Wet shoes rest on this tread of a wheelchair's footplate, and riders stand on it to get in and out, with 1,334 N. It lies on a flat 6 mm aluminium base, which carries the load and may be drilled. The base's top is 42 mm below the fold hinge. It reaches 197 mm ahead of the hinge and 162 mm either side of the middle, and has three openings 36 mm long and 22 mm wide, centred 150 mm ahead of the hinge: one in the middle and one 90 mm either side. Measured from the fold hinge, two arms run forward on the base to 130 mm, 16 mm high and between 51 and 64 mm either side of the middle. From 39 mm ahead of the hinge backward they rise well above the tread. A column 100 mm wide stands between them, its front face 32 mm ahead of the hinge, and the folded tread comes to rest against it. The front wheels' arms leave 416 mm of width, and the axle screws' heads on them 396 mm. We build 300 chairs a year.

The base is strong but flat and slippery, with arms lying on it. The tread is therefore a hollow tray, 21 mm high, that hides the arms and stands on the base by six inner ribs and its screw bosses. The ribs are at most 70 mm apart, so a shoe that lies flat on the tread always has one under it. They run forward into the front wall, because a rider may rise onto the front edge. With ribs that end 32 mm short of it, he or she puts 1,334 N some 26 mm ahead of them. Over two shoes' 200 mm, the 3 mm skin then bears 1,334 × 26 / (200 × 3² / 6) = 116 MPa, about all that moist glass-filled nylon can take. With the ribs joined to it, the front wall carries the edge from rib to rib. Its 18 mm below the skin bear 1,334 / 200 × 70² / 8 / (3 × 18² / 6) = 25 MPa. Its width of 340 mm suits two feet and clears the wheels' arms.

Glass-filled nylon is tough and does not rust. Moulding forms the ribs, six screw bosses and eleven raised grip bars at once. With 300 a year the tool must stay simple, so everything draws one way: the tray is open below, its outer walls taper 4 degrees, and the skin is 3 mm throughout.

A notch, 132 mm wide in the tread and starting 48 mm ahead of the hinge, lets column and arms through. Its front edge meets the column when the plate is folded. Six tapping screws hold the tray from below.

CAD program (CadQuery, mm):

```python
"""Footplate: x runs backward from the fold hinge, z up from the base's top, which is 42 below the hinge."""

import math
import cadquery as cq

WALL = 3  # moulded covers
CORNER_R = WALL / 2
ROOT_R = 0.6
FOOT_W = 340
FOOT_TOE = -205
FOOT_H = 21
FOOT_NOTCH = -48
TRAY_SCREWS = [(x, side * y) for side in (-1, 1) for x, y in ((-165, 45), (-140, 125), (-55, 110))]

FOOT_SIDE = [(FOOT_TOE, 70), (FOOT_TOE + 14, 140), (FOOT_TOE + 45, FOOT_W / 2), (-50, FOOT_W / 2), (-5, 125)]
FOOT_PLAN = [*((x, -y) for x, y in FOOT_SIDE), *FOOT_SIDE[::-1]]


def footplate_body(inset=0):
    """The drafted block with its top edge rounded, its sides and top moved inward."""
    return (
        cq.Workplane("XY")
        .polyline(FOOT_PLAN)
        .close()
        .offset2D(-12)
        .offset2D(12 - inset)  # rounds the corners
        .extrude(FOOT_H - inset, taper=4)
        .faces(">Z")
        .edges()
        .fillet(CORNER_R + WALL - inset)
    )


def cones(r0, r1, height):
    """A cone standing at each tray screw."""
    cone = cq.Solid.makeCone(r0, r1, height)
    return cq.Workplane("XY").pushPoints(TRAY_SCREWS).eachpoint(lambda place: cone.moved(place))


# tread ribs
tread_x0, tread_x1 = FOOT_TOE + 38, FOOT_NOTCH - 18
tread = cq.Sketch().rect(tread_x1 - tread_x0, 6).vertices().fillet(2.5)
treads = (
    cq.Workplane("XY", origin=((tread_x0 + tread_x1) / 2, 0, FOOT_H))
    .rarray(1, 26, 1, 11)
    .placeSketch(tread)
    .extrude(0.8, taper=20)
)
body = (
    footplate_body()
    .union(treads)
    .edges(cq.selectors.BoxSelector((tread_x0 - 1, -134, FOOT_H - 0.1), (tread_x1 + 1, 134, FOOT_H + 0.1)))
    .fillet(ROOT_R)
)

# the hollow, less the ribs, which run on into the front wall
roof = FOOT_H - WALL
rib_ys = (-145, -90, -20, 20, 90, 145)
rib_end = FOOT_NOTCH - 4
root_end = rib_end + ROOT_R
ribs = (
    cq.Workplane("YX", origin=(0, 0, roof))
    .pushPoints([(y, (FOOT_TOE + rib_end) / 2) for y in rib_ys])
    .rect(2.2, rib_end - FOOT_TOE)
    .extrude(roof, taper=1)
)
roots = (  # bevelled root
    cq.Workplane("YX", origin=(0, 0, roof))
    .pushPoints([(y, (FOOT_TOE + root_end) / 2) for y in rib_ys])
    .rect(2.2 + 2 * ROOT_R, root_end - FOOT_TOE)
    .extrude(ROOT_R + 0.1, taper=45)
)
room = footplate_body(WALL).cut(ribs).cut(roots)

# screw bosses, rounded where they meet the roof
body = (
    body.cut(room)
    .union(cones(4.6, 4.9, roof))
    .edges("%CIRCLE")
    .filter(lambda e: abs(e.radius() - 4.9) < 0.01 and abs(e.Center().z - roof) < 0.01)
    .fillet(ROOT_R)
    .cut(cones(1.92, 1.75, roof))
)

notch_x0, notch_x1 = FOOT_NOTCH - (FOOT_H + 1) * math.tan(math.radians(3)), 20
notch = (
    cq.Workplane("XY", origin=((notch_x0 + notch_x1) / 2, 0, -1))
    .rect(notch_x1 - notch_x0, 2 * 67)
    .extrude(FOOT_H + 2, taper=3)
)

result = body.cut(notch)
```
